Design the carrier that joins a zoom lens and a thermal camera core, and holds both inside a gimbal's round head. All positions count from the optical axis.

The lens sits in front: 62 mm across, 210 g, with four M2.5 threads at 27 mm radius, at 0, 90, 180 and 270°. Its back is hollow inside 50 mm diameter, 2.5 mm deep. The core sits behind: 44.5 mm square, 72 g, with four M2 threads at (±16, ±16) and a 26 mm opening that must stay clear.

The head offers four posts, 7.5 mm across, at 41 mm radius on the diagonals, which take 2.9 mm tapping screws from the front. Everything goes in through a round mouth of 91 mm. A hard landing gives 3 g. Lens and core must stay square to each other, and weight costs gimbal torque. 200 a year.

Lens and core both have flat faces, so one flat plate between them keeps them parallel. I laser-cut it from 2 mm 5052 sheet. At 3 g the pair pulls with only 0.282 × 9.81 × 3 = 8.3 N, and 2 mm is stiff enough over the short arms.

A disc of 68 mm backs the whole lens flange and the core's corners. Four arms, 8 mm wide, reach the posts and end at 45 mm radius, so the plate passes the 91 mm mouth with 0.5 mm to spare all round.

The screws cross over. Those of the core go in from the front, and their 2 mm heads hide in the lens's hollow back. Those of the lens go in from behind, just outside the core. So the core goes on first, then the lens, and the finished unit is screwed to the posts from the front.

The light passes a 30 mm hole, which clears the core's 26 mm opening. The screw holes are 0.3 mm over size, to let the parts settle.

The part in FreeCAD (millimetres):

```python
"""Cradle. Carries zoom lens and thermal core."""

import math
import FreeCAD as App
import Part
from FreeCAD import Vector

QUARTERS = (0, 90, 180, 270)
CRADLE_T = 2
CRADLE_SCREW_R = 41
LENS_SCREW_R = 27
CORE_SCREW = 16


def sin(angle):
    return math.sin(math.radians(angle))


def cos(angle):
    return math.cos(math.radians(angle))


def polar(r, angle):
    return (r * cos(angle), r * sin(angle))


def corners(x, y):
    return [(x, y), (-x, y), (-x, -y), (x, -y)]


def square(r):
    return [polar(r, 45 + a) for a in QUARTERS]


def posts(d, z0, z1, spots=((0, 0),)):
    return [Part.makeCylinder(d / 2, z1 - z0, Vector(x, y, z0)) for x, y in spots]


def outline(r, reach, width, bend):
    """A disc with four round-ended arms, with a fillet where each arm leaves the disc."""
    half = width / 2
    side = half + bend
    along = math.sqrt((r + bend) ** 2 - side ** 2)
    center = Vector(along, side, 0)
    on_disc = center * (r / (r + bend))
    on_arm = Vector(along, half, 0)
    middle = center + ((on_disc - center) + (on_arm - center)).normalize() * bend

    def low(p):
        return Vector(p.x, -p.y, 0)

    end = Vector(reach, half, 0)
    next_arm = Vector(on_disc.y, on_disc.x, 0)
    arm = [
        Part.Arc(low(on_disc), low(middle), low(on_arm)).toShape(),
        Part.LineSegment(low(on_arm), low(end)).toShape(),
        Part.Arc(low(end), Vector(reach + half, 0, 0), end).toShape(),
        Part.LineSegment(end, on_arm).toShape(),
        Part.Arc(on_arm, middle, on_disc).toShape(),
        Part.Arc(on_disc, Vector(*polar(r, 45), 0), next_arm).toShape(),
    ]
    return Part.Wire([e.rotated(Vector(0, 0, 0), Vector(0, 0, 1), 45 + a) for a in QUARTERS for e in arm])


plan = Part.Face(outline(34, CRADLE_SCREW_R, 8, 3))
cradle = plan.extrude(Vector(0, 0, CRADLE_T))
cradle = cradle.cut(
    posts(30, 0, CRADLE_T)
    + posts(3.2, 0, CRADLE_T, square(CRADLE_SCREW_R))
    + posts(2.8, 0, CRADLE_T, [polar(LENS_SCREW_R, a) for a in QUARTERS])
    + posts(2.3, 0, CRADLE_T, corners(CORE_SCREW, CORE_SCREW))
)

result = cradle
Part.show(result)
```
